Design the carrying handle of a pool robot. It folds into a step in the round pod on top and swings up to lift 90 N, the robot full of water.

Datum: the pivot axis along Y, at the pod's centre; Z up, mm. Two shoulder screws, 6 in diameter, carry it; their 10 mm heads start at Y ±75. Another hinged part ends at Y ±71.8. The step lies on the −X side. Its floor is at Z −10.8 and its inner wall has a radius of 72.3 about X 7. Folded, the grip should continue the pod's surface: radius 77.3 at Z −5, 74.3 at Z 0.5, 57.5 at Z 5.5. The pivot ends may stand proud and have beds of radius 11. It opens to 118°, where it stops on the other hinged part, which then leans 50° towards +X.

Sun and chlorinated water; 50,000 a year.

Folded flush, the handle can only be a half ring that fills the step, with an eye at each end. Lifting 90 N on so slender a ring calls for stiffness, so it is moulded in polypropylene with 30 % glass, which takes up little water. The grade must be stabilised against UV, for plain polypropylene turns brittle in the sun.

The outside follows the pod's surface. The grip is cored from below to a wall of about 2.8 mm, which avoids a thick section that would sink; the arms towards the eyes stay solid. Where the core ends they are about 7 mm thick and can still sink, so the first mouldings must be checked there for sink marks and voids. A small foot under the grip rests on the step's floor.

The eyes are 21 mm across and start at Y 72.4, clear of the neighbouring part. Their bores are 6.3 mm, and the screw heads sit in recesses. At the bore an eye is 2.4 mm thick, of which 2 mm bears, so 45 N presses with 45 / (6 × 2) = 4 MPa. Bending of the ring still has to be tested at 90 N.

A slide on each side forms the eye's face and bore.

CAD program (CadQuery, mm):

```python
"""Handle. Drawn folded: a half ring flush in the pod's step, with an eye at each end.

Z is measured from the pool floor here, so the pivot axis, the brief's datum, lies at Z 177.5.
"""

import math
import cadquery as cq

DRAFT = 1
PLAY = 0.3  # on the diameter of moulded running fits
POD_R, POD_CREASE_Z, POD_NECK_R, POD_NECK_Z = 80, 142, 77.3, 172.5
POD_BEVEL_R, POD_BEVEL_Z, POD_CROWN_R, POD_CROWN_Z, POD_TOP_Z = 74.3, 178, 57.5, 183, 184
CAP_Z = 191
HATCH_R = 29.3
PIVOT_Z, EYE_R, EYE_Y = 177.5, 10.5, 72.4
STEP_Z, STEP_R, STEP_SHIFT, HANDLE_UNDER_Z, HANDLE_LIP_Z = 166.7, 72.3, 7, 171.5, 169
HANDLE_T, HANDLE_ARM_L = 2.8, 30
PIVOT_D = 6
PIVOT_HEAD_D = 10
PIVOT_HEAD_Y = 75


def slope(length, angle=DRAFT):
    return length * math.tan(math.radians(angle))


def section(*corners):
    """A profile of corners (r, z), revolved about Z."""
    return cq.Workplane("XZ").polyline(corners).close().revolve(360, (0, 0), (0, 1))


def pivot_section(*corners):
    """A profile of corners (r, y), revolved about the pivot axis."""
    return cq.Workplane("XY", origin=(0, 0, PIVOT_Z)).polyline(corners).close().revolve(360, (0, 0), (0, 1))


def peg(d, root, tip, angle=DRAFT):
    """A round boss or core pin along Z, d across at its root and drafted toward its tip."""
    r = d / 2
    return section((0, root), (r, root), (r - slope(abs(tip - root), angle), tip), (0, tip))


def pod_drum(inset):
    """The pod's outside above its crease, moved inward by inset."""
    top = POD_TOP_Z - inset
    return section(
        (0, POD_CREASE_Z),
        (POD_R - 0.4 - inset, POD_CREASE_Z),
        (POD_NECK_R - inset, POD_NECK_Z - 0.3 * inset),
        (POD_BEVEL_R - 0.6 * inset, POD_BEVEL_Z - 0.85 * inset),
        (POD_CROWN_R - 0.15 * inset, POD_CROWN_Z - inset),
        (HATCH_R - 5, top),
        (0, top),
    )


HANDLE_UNDERSIDE = [(-POD_R, HANDLE_LIP_Z - 0.5), (-64, HANDLE_UNDER_Z), (-42, HANDLE_UNDER_Z), (0, PIVOT_Z - EYE_R + 0.1)]


def handle_groove():
    """The half ring is cored from below, between its solid arms."""
    between_arms = (
        cq.Workplane("XY", origin=(-POD_R - HANDLE_ARM_L, 0, STEP_Z - 1))
        .rect(2 * POD_R, 3 * POD_R)
        .extrude(CAP_Z - STEP_Z, taper=DRAFT)
    )
    inner_wall = peg(2 * (STEP_R + 0.8 + HANDLE_T), CAP_Z, STEP_Z - 2).translate((STEP_SHIFT, 0, 0))
    return pod_drum(HANDLE_T).intersect(between_arms).cut(inner_wall)


eye = pivot_section(
    (0, EYE_Y),
    (EYE_R - slope(0.2, 88.5), EYE_Y),
    (EYE_R, EYE_Y + 0.2),
    (EYE_R, POD_R),
    (0, POD_R),
).intersect(peg(2 * POD_NECK_R + 0.8, STEP_Z, CAP_Z, 4 * DRAFT))

bore_r, head_r, head_y = (PIVOT_D + PLAY) / 2, (PIVOT_HEAD_D + 1.2) / 2, PIVOT_HEAD_Y - 0.2
bore = pivot_section(
    (0, EYE_Y - 1),
    (bore_r, EYE_Y - 1),
    (bore_r, head_y - 0.4),
    (bore_r + 0.4, head_y),
    (head_r - slope(POD_R - head_y), head_y),
    (head_r, POD_R),
    (0, POD_R),
)

envelope = (
    cq.Workplane("XZ", origin=(0, POD_R + 1, 0))
    .polyline(HANDLE_UNDERSIDE + [(0, CAP_Z), (-POD_R, CAP_Z)])
    .close()
    .extrude(2 * (POD_R + 1))
    .edges(cq.selectors.NearestToPointSelector((-64, 0, HANDLE_UNDER_Z)))
    .fillet(30)
    .edges(cq.selectors.NearestToPointSelector((-42, 0, HANDLE_UNDER_Z)))
    .fillet(100)
)

# the foot rests on the step
foot = (
    cq.Workplane("YX", origin=(STEP_SHIFT - STEP_R - 2, 0, HANDLE_UNDER_Z + 1))
    .rect(10, 1.8)
    .extrude(HANDLE_UNDER_Z + 1 - STEP_Z, taper=DRAFT)
)

handle = (
    pod_drum(0)
    .intersect(envelope)
    .cut(handle_groove())
    .union(foot)
    .cut(peg(2 * STEP_R + 2, CAP_Z, STEP_Z - 1).translate((STEP_SHIFT, 0, 0)))
    .union(eye)
    .union(eye.mirror("XZ"))
    .cut(bore)
    .cut(bore.mirror("XZ"))
)

result = handle
```
